Each of two belt drives in a welding robot needs its motor to move 3 mm either way along the belt, and then to be clamped; this part carries the motor. The motor has a 60 mm square face, a pilot of 50 that is 3 long, and four M5 screws on a 70 circle, which stand 7 mm out of its flange. It weighs 1.4 kg and pulls its belt with about 35 N at its rated torque. From the motor's middle position, the plate behind has M5 threads at (16, 38) and (−16, −38), and the belt runs at 30° to the horizontal. The second drive is the mirror image of the first. The motor's heat must pass through to the plate. With two in each robot, 50 are made a year.

Forces are small, so the thickness follows from the threads: 8 mm takes the 7 mm of screw that the motor sends through. I mill it from 6061 plate, which also leads the heat on over its whole flat face.

The body is as wide as the motor, 60 mm. Two ears stand out on opposite corners, to 46 mm from the middle, and carry the clamping slots, where a driver passes the motor's side. Each slot is 5.5 wide and allows 3 mm either way at 30°, so the motor moves straight along its belt and keeps its angle.

A mirrored drive would normally need a mirrored part. Here the plate is simply turned over: the slots then point the other way, the M5 threads go right through, and the 50 mm seat runs from face to face with a lead-in at both ends. One part serves both motors.

The part in CadQuery (millimetres):

```python
"""Motor slide. Carries a wrist motor, and slides to tighten its belt; the second one is turned over."""

import cadquery as cq

LEAD = 0.8  # lead-in of a bored seat
CLEAR = {3: 3.4, 4: 4.5, 5: 5.5, 6: 6.6, 8: 9, 10: 11, 12: 13.5}

WRIST_MOTOR = {"side": 60, "pilot": 50, "pcd": 70, "bolt": 5}
MOTOR_ANGLE = 30
BELT_TRAVEL = 3
SLIDE_T, SLIDE_SCREW, SLIDE_EAR = 8, (16, 38), 8

SLIDE_SPOTS = [SLIDE_SCREW, (-SLIDE_SCREW[0], -SLIDE_SCREW[1])]

half, ear = WRIST_MOTOR["side"] / 2, SLIDE_SCREW[1] + SLIDE_EAR
corners = [(half, -half), (half, ear), (0, ear)]

slide = (
    cq.Workplane("XY")
    .polyline([*corners, *[(-u, -v) for u, v in corners]])
    .close()
    .extrude(SLIDE_T)
    .edges("|Z")
    .fillet(4)
)

# motor seat, with a lead-in from both faces
slide = (
    slide.faces(">Z")
    .workplane(origin=(0, 0, 0))
    .hole(WRIST_MOTOR["pilot"])
    .edges(cq.selectors.RadiusNthSelector(-1))
    .chamfer(LEAD)
)

# motor threads
slide = (
    slide.faces(">Z")
    .workplane(origin=(0, 0, 0))
    .polarArray(WRIST_MOTOR["pcd"] / 2, 45, 360, 4)
    .hole(WRIST_MOTOR["bolt"])
)

# belt tightening slots
slide = (
    slide.faces(">Z")
    .workplane(origin=(0, 0, 0))
    .pushPoints(SLIDE_SPOTS)
    .slot2D(2 * BELT_TRAVEL + CLEAR[5], CLEAR[5], MOTOR_ANGLE)
    .cutThruAll()
)

result = slide
```
